The deck sets the gear centres of a small servo (50,000 a year); heights run from its seat in an aluminium case recess of 17.9 x 37.9 mm, y from the middle, and a cover with a 17.6 x 37.6 opening, tapering 0.6°, fits over its rim from 3.7 up. At y = -10.05 it holds a 17 mm motor, face at -1.5, nose 6.15 x 1.4, two 1.6 face holes at x = ±5.5, and above the 3.84 motor pinion a 2 mm pin whose gear rests at 6.45; at y = -0.85 a 4 x 2 bush, top at 1.25, under a 15.7 mm wheel that meshes with that pinion. At y = 10 it carries a 6 x 12 x 3 bearing from 2.6 up, loaded with 237 N, over a 9 x 11 x 4 potentiometer, top at -1.5, whose 3 mm shaft passes up through the bearing. The potentiometer has a 5 x 1.4 bush on top and is held by two 1.7 screws at x = ±6.25. Recess and cover leave their corners to four case screws at x = ±8.1, y = ±18.1, in posts of 1.75 and 1.9 radius. The short pin's gear hangs down to 2.55 as a bell with a 6.8 bore, and on the bearing's axis a 17.15 output wheel turns from 4.15 up.

So many seats in one small piece call for moulding, in glass-filled nylon. The upright rim is a taper spigot with 0.04 of press in the cover, so both ends of every axle share one register.

A hood rises over the motor pinion and carries the short pin. Its side is open where the wheel meshes, and the lower mould half reaches through the plate to form that window, so no slide is needed.

The bearing's post is 6 across with a 3.3 bore for the sensor's shaft. It stands on a filleted collar, cut flat where the 15.7 wheel passes, with braces to the rim; 237 N at 1.5 above its shoulder gives roughly 20 MPa. Two 1.5 pegs enter the motor's face holes and stop it turning, and a 6.12 seat grips its nose. Walls below surround the potentiometer.

The seats for pin and bush, 1.98 and 3.96, are cored small and milled, because moulding scatter would use up the gears' backlash.

CAD program (CadQuery, mm):

```python
"""Gear deck, with its origin on its seat; names that end in _Z are heights from the servo's underside, 24.8 below."""

from math import radians, tan
import cadquery as cq

WIDTH = 20
LENGTH = 40
SHELL_Z, SHELL_H = 6, 22
SEAM_Z = SHELL_Z + SHELL_H
WALL = 1.2  # mouldings
DRAFT, SHOW_DRAFT = 0.6, 1
ROOT_R = 0.35  # inside corners of the mouldings
FIT = 0.05  # play of a small moulded seat
SCREW_X, SCREW_Y = 8.1, 18.1
SCREWS = [(sx * SCREW_X, sy * SCREW_Y) for sy in (-1, 1) for sx in (-1, 1)]
CORNER_POST_R = 1.9
REBATE = 0.5
WHEEL_1 = 0.3, 51, -0.35  # module, teeth, shift
PIN_CENTRES, OUTPUT_CENTRES = 9.2, 10.85  # of the shifted teeth


def tip_d(module, teeth, shift, addendum=1):
    return module * (teeth + 2 * addendum + 2 * shift)


OUTPUT_Y = 10
CENTRE_Y = OUTPUT_Y - OUTPUT_CENTRES
MOTOR_Y = CENTRE_Y - PIN_CENTRES
DECK_Z, DECK_T = 24.8, 1.1  # the gear deck lies in a recess of the shell
PIN_SEAT = 1.98
SHORT_PIN_Z = 28.3
BUSH_L = 2
BUSH_SEAT = 3.96
BUSH_BOSS_D = 6.2
GEAR_1_Z = 26.05
PINION_2_Z = 31.25
DECK_BUSH_Z = GEAR_1_Z - BUSH_L
LEAD_IN = 0.3
OUTPUT_Z = 27.4
LOWER_BEARING_BORE, LOWER_BEARING_WIDTH = 6, 3
RELIEF = 0.1
RIB_T = 0.8
RIB_SET_BACK = 0.3
DECK_TOP_Z = DECK_Z + DECK_T
SPIGOT_T, SPIGOT_Z, SPIGOT_R, SPIGOT_PRESS, PILOT_LEAD = 0.85, 31.4, 1.7, 0.04, 0.25  # the rim is a taper spigot in the top cover
SCALLOP_W, SCALLOP_Z = 7.6, 28.7  # the output wheel passes over the rim
HOOD_DRAFT, HOOD_SHOULDER_Z, HOOD_TOP_Z, HOOD_TOP_D, HOOD_ROOF_Z, HOOD_ROOM_D = 3, 28.6, PINION_2_Z, 4.6, 27.6, 4.3
WHEEL_GAP, COLLAR_D, COLLAR_R, POST_D, POST_R, POST_BORE, BRACE_H = 0.2, 7.4, 0.5, LOWER_BEARING_BORE, 0.2, 3.3, 1.1
POCKET_Z, POCKET_WALL, POCKET_GAP, UNDER_RIB_H = 21.3, 1, 0.1, 1.5
NOSE_PRESS, PEG_D, PEG_L = 0.03, 1.5, 1.2
SPRUE_AT, SPRUE_D = (5.2, 1), 2.2  # under the plate, in the free room between motor and potentiometer
MOTOR_D = 17
MOTOR_Z = 23.3
NOSE_D = 6.15
FACE_HOLES = [(-5.5, 0), (5.5, 0)]
POT_W = 9
POT_L = 11
POT_H = 4
POT_Z = 23.3
POT_BUSH_D = 5
POT_SEAT = 5.02
POT_SCREW_X = 6.25
POT_PILOT = 1.4
POT_BOSS_D = 3.7
ROOM_W, ROOM_L = WIDTH - 2 * WALL, LENGTH - 2 * WALL


def level(z):
    return cq.Workplane("XY", origin=(0, 0, z))


def plate(z, width, length, radius=0, at=((0, 0),)):
    """Rectangles, with or without round corners."""
    if radius:
        outline = cq.Sketch().push(at).rect(width, length).reset().vertices().fillet(radius)
        return level(z).placeSketch(outline)
    return level(z).pushPoints(at).rect(width, length)


def disc(z, d, at=((0, 0),)):
    return level(z).pushPoints(at).circle(d / 2)


def deck_outline(grow):
    """The top cover's room with millable corners, grown all round."""
    return (
        cq.Sketch()
        .rect(ROOM_W + 2 * grow, ROOM_L + 2 * grow)
        .push(SCREWS)
        .circle(CORNER_POST_R - grow, mode="s")
        .reset()
        .clean()
        .vertices()
        .fillet(SPIGOT_R + grow)
    )


def deck_block(z, grow, height, taper):
    """The deck's outline raised with draft; it narrows upwards if taper is positive."""
    upper = deck_outline(grow - height * tan(radians(taper)))
    return level(z).placeSketch(deck_outline(grow), upper.moved(cq.Location((0, 0, height)))).loft(ruled=True)


def turned(points):
    """A section (radius, z) turned about z."""
    return cq.Workplane("XZ").polyline(points).close().revolve(360, (0, 0, 0), (0, 1, 0))


def ring_edge(r, z):
    """Selects the edge of radius r round the z axis, at height z."""
    return cq.selectors.BoxSelector((-r - 0.1, -r - 0.1, z - 0.1), (r + 0.1, r + 0.1, z + 0.1), boundingbox=True)


def lead_in_hole(d, depth):
    """A hole that rises from z = 0, with a lead-in at its mouth."""
    return turned([(0, 0), (d / 2 + 0.6 * LEAD_IN, 0), (d / 2, LEAD_IN), (d / 2, depth), (0, depth)])


def hood_body():
    """The hood over the motor pinion, in the deck's coordinates."""
    return disc(0, NOSE_D - NOSE_PRESS, [(0, MOTOR_Y)]).extrude(HOOD_SHOULDER_Z - DECK_Z, taper=HOOD_DRAFT)


def wheel_way():
    """The first wheel slides in from +x, between hood and post."""
    width = tip_d(*WHEEL_1) + 2 * WHEEL_GAP
    height = SPIGOT_Z - DECK_Z
    spread = 2 * height * tan(radians(DRAFT))
    return (
        cq.Workplane("XY", origin=(WIDTH / 2 - 3, CENTRE_Y, DECK_T))
        .rect(WIDTH, width)
        .workplane(offset=height)
        .rect(WIDTH + spread, width + spread)
        .loft(ruled=True)
    )


def deck_tray():
    """The plate with its rim, which the gasket lies round and the top cover is pressed onto."""
    top, mouth, scallop = SPIGOT_Z - DECK_Z, SEAM_Z + REBATE - DECK_Z, SCALLOP_Z - DECK_Z
    root = SPIGOT_PRESS / 2 + mouth * tan(radians(DRAFT))
    room = deck_block(DECK_T, root - SPIGOT_T, top, -DRAFT).faces("<Z").edges().fillet(POST_R)
    return (
        deck_block(0, root, top, DRAFT)
        .faces("<Z or >Z")
        .edges()
        .chamfer(PILOT_LEAD)
        .cut(room)
        .cut(plate(scallop, WIDTH, SCALLOP_W, at=[(0, OUTPUT_Y)]).extrude(top))
        .cut(plate(scallop, SCALLOP_W, WIDTH, at=[(0, OUTPUT_Y)]).extrude(top))
    )


def bearing_post():
    """The post of the lower bearing on its collar, braced to the rim."""
    shoulder, top = OUTPUT_Z - DECK_Z, OUTPUT_Z + LOWER_BEARING_WIDTH - 2 * FIT - DECK_Z
    foot, collar, post = COLLAR_D / 2 + 2 * COLLAR_R, COLLAR_D / 2, POST_D / 2
    reach = ROOM_W / 2 - SPIGOT_T / 2
    return (
        turned([(0, 0), (foot, 0), (foot, DECK_T), (collar, DECK_T), (collar, shoulder), (post, shoulder), (post, top), (0, top)])
        .faces(">Z")
        .edges()
        .chamfer(PILOT_LEAD)
        .edges(ring_edge(collar, DECK_T))
        .fillet(COLLAR_R)
        .edges(ring_edge(post, shoulder))
        .fillet(POST_R)
        .union(plate(DECK_T, 2 * reach, POCKET_WALL).extrude(BRACE_H))
        .union(plate(DECK_T, POCKET_WALL, reach, at=[(0, reach / 2)]).extrude(BRACE_H))
        .translate((0, OUTPUT_Y, 0))
    )


motor, centre, output = [(0, MOTOR_Y)], [(0, CENTRE_Y)], [(0, OUTPUT_Y)]
face, pot = MOTOR_Z - DECK_Z, POT_Z - DECK_Z
pot_screws = [(side * POT_SCREW_X, OUTPUT_Y) for side in (-1, 1)]
pocket = POT_W + 2 * POCKET_GAP, POT_L + 2 * POCKET_GAP
window = hood_body().intersect(
    plate(0, WIDTH, tip_d(*WHEEL_1) + 2 * WHEEL_GAP, at=centre).extrude(HOOD_ROOF_Z - DECK_Z)
)
trough = (
    disc(face, MOTOR_D - 2 * DECK_T, motor)
    .extrude(-face)
    .cut(disc(face, NOSE_D + 2 * DECK_T, motor).extrude(-face))
    .faces(">Z")
    .edges()
    .fillet(ROOT_R)
)
pegs = (
    disc(0, PEG_D, [(x, MOTOR_Y + y) for x, y in FACE_HOLES])
    .extrude(face - PEG_L)
    .faces("<Z")
    .edges()
    .chamfer(PILOT_LEAD)
)
pot_room = (
    plate(pot - POT_H, *pocket, 2 * ROOT_R, output)
    .extrude(POT_H - pot, taper=DRAFT)
    .cut(disc(pot, POT_BUSH_D + 2 * POCKET_WALL, output).extrude(-pot))
    .faces(">Z")
    .edges()
    .fillet(ROOT_R)
    # Ribs under the post's braces tie the seat to the pocket's walls
    .cut(plate(0, WIDTH, POCKET_WALL, at=output).extrude(pot + RELIEF))
    .cut(plate(0, POCKET_WALL, WIDTH, at=output).extrude(pot + RELIEF))
)
p = deck_tray().union(bearing_post()).cut(wheel_way())
# Underside: a ring stops the motor, a seat grips its nose, and two pegs in its face take the torque
p = (
    p.union(disc(0, MOTOR_D, motor).extrude(face).faces("<Z").edges().chamfer(PILOT_LEAD))
    .cut(trough)
    .union(plate(0, MOTOR_D - POCKET_WALL, RIB_T, at=motor).extrude(face + RIB_SET_BACK))
    .union(plate(0, RIB_T, MOTOR_D - POCKET_WALL, at=motor).extrude(face + RIB_SET_BACK))
    .union(disc(0, BUSH_BOSS_D, centre).extrude(face))
    .union(pegs)
)
# Pocket, seat and screw bosses of the potentiometer; a rib runs to the centre pin
p = (
    p.union(
        plate(0, pocket[0] + 2 * POCKET_WALL, pocket[1] + 2 * POCKET_WALL, POCKET_WALL, output)
        .extrude(POCKET_Z - DECK_Z, taper=DRAFT)
    )
    .union(disc(0, POT_BOSS_D, pot_screws).extrude(pot - POT_H, taper=DRAFT))
    .union(plate(0, RIB_T, OUTPUT_CENTRES, at=[(0, (OUTPUT_Y + CENTRE_Y) / 2)]).extrude(-UNDER_RIB_H))
    .cut(pot_room)
    .cut(disc(pot - POT_H, POT_PILOT, pot_screws).extrude(POT_H - pot, taper=DRAFT))
)
# The stub of the sprue is clipped level with the screw bosses
p = p.union(disc(0, SPRUE_D, [SPRUE_AT]).extrude(pot - POT_H, taper=SHOW_DRAFT))
# Top: the hood carries the short pin
p = (
    p.union(hood_body())
    .union(disc(HOOD_SHOULDER_Z - DECK_Z, HOOD_TOP_D, motor).extrude(HOOD_TOP_Z - HOOD_SHOULDER_Z, taper=HOOD_DRAFT))
    .cut(window)
    .cut(disc(0, HOOD_ROOM_D, motor).extrude(HOOD_ROOF_Z - DECK_Z))
)
# Seats of motor, potentiometer, short pin and bush
pin_seat = lead_in_hole(PIN_SEAT, HOOD_TOP_Z - SHORT_PIN_Z).rotate((0, 0, 0), (1, 0, 0), 180)
bush_seat = lead_in_hole(BUSH_SEAT, DECK_TOP_Z - DECK_BUSH_Z).rotate((0, 0, 0), (1, 0, 0), 180)
p = (
    p.cut(lead_in_hole(NOSE_D - NOSE_PRESS, -face).translate((0, MOTOR_Y, face)))
    .cut(lead_in_hole(POT_SEAT, -pot).translate((0, OUTPUT_Y, pot)))
    .cut(disc(0, POST_BORE, output).extrude(OUTPUT_Z + LOWER_BEARING_WIDTH - DECK_Z, taper=DRAFT))
    .cut(pin_seat.translate((0, MOTOR_Y, HOOD_TOP_Z - DECK_Z)))
    .cut(bush_seat.translate((0, CENTRE_Y, DECK_T)))
)

result = p
```
